Wide rings held from inside on a three-jaw chuck need a seat further out than the top jaws offer. One heel on each jaw gives it, and keeps spatter out of a spare thread. Radii are from the chuck's axis, with the jaws nearly closed.

- It stands on the base jaw's flat top, in a guide slot 18 mm wide whose walls rise 3.5 mm above that top.
- The top jaw ends at radius 94 mm; its seat is 30.5 mm above the base jaw. The heel must be level with it.
- The spare M6 thread is at radius 103 mm.
- The base jaw has a 10 mm hole, 11 mm deep, at radius 122 mm. An M8 set screw enters it from the outer end, 6.1 mm below the top.
- The base jaw ends at 149 mm.
- Load: a third of 200 kg, 654 N, pressing down.
- It comes off by hand when the top jaws are moved.
- Needed: 1,800 a year.

Removal by hand suggests one peg and the set screw that is already there. The peg is 9.88 mm in diameter and 10.5 mm long, so it slips into the hole and stops short of its floor. The screw presses on its side.

A round peg alone would let the heel turn, so the body is 17.8 mm wide and the guide's walls keep it straight, with 0.1 mm to each side. Once the jaw has carried it out of the guide, the screw alone holds it. If it has turned there by more than about 0.2°, a square inner corner would strike the guide's end on the way back, so both upright inner corners have a 1 mm chamfer, which lets it in up to 2° askew. Turned further, it has to be set straight by hand first. It runs from radius 95.5 mm, 1.5 mm behind the top jaw, to 132 mm, and so covers the spare thread. Its height of 30.5 mm makes it level with the top jaw's seat. On some 600 mm² of top face, 654 N is about 1 MPa.

The outer corners are rounded to 7 mm, because this end faces passing hands, and the top edge has a 0.5 mm chamfer.

I use the jaws' own 42CrMo4, which resists dents from dropped work. Peg and outline are milled from below in one clamping, then the top is faced. It is blackened.

The model, in OpenSCAD:

```openscad
// Jaw heel; x is the radius from the chuck's axis, and z = 0 lies 36.5 mm below the base jaw's top.

$fn = 96;
eps = 0.001;

LEAD_IN = 0.5;
JAW_W = 18;
JAW_PLAY = 0.1;
JAW_TOP = 36.5;
JAW_LEAD = 1;
BAR_TOP = 67;
HEEL_FROM = 95.5;
HEEL_TO = 132;
HEEL_CORNER = 7;
PEG_AT = 122;
PEG_D = 10;
PEG_L = 10.5;
PEG_R = PEG_D / 2 - 0.06;

JAW_EDGE = 0.5;


module heel_outline() {
    half_w = JAW_W / 2 - JAW_PLAY;
    hull() {
        for (side = [-1, 1])
            translate([HEEL_TO - HEEL_CORNER, side * (half_w - HEEL_CORNER)])
                circle(HEEL_CORNER);
        // leads a heel that sits askew back into the guide
        polygon([
            [HEEL_FROM, -half_w + JAW_LEAD],
            [HEEL_FROM + JAW_LEAD, -half_w],
            [HEEL_FROM + JAW_LEAD, half_w],
            [HEEL_FROM, half_w - JAW_LEAD]
        ]);
    }
}

module heel() {
    hull() {
        translate([0, 0, JAW_TOP])
            linear_extrude(BAR_TOP - JAW_TOP - JAW_EDGE)
                heel_outline();
        translate([0, 0, BAR_TOP - eps])
            linear_extrude(eps)
                offset(delta = -JAW_EDGE)
                    heel_outline();
    }
}

module peg() {
    translate([PEG_AT, 0, JAW_TOP - PEG_L])
        rotate_extrude()
            polygon([
                [0, 0],
                [PEG_R - LEAD_IN, 0],
                [PEG_R, LEAD_IN],
                [PEG_R, PEG_L + eps],
                [0, PEG_L + eps]
            ]);
}

union() {
    heel();
    peg();
}
```
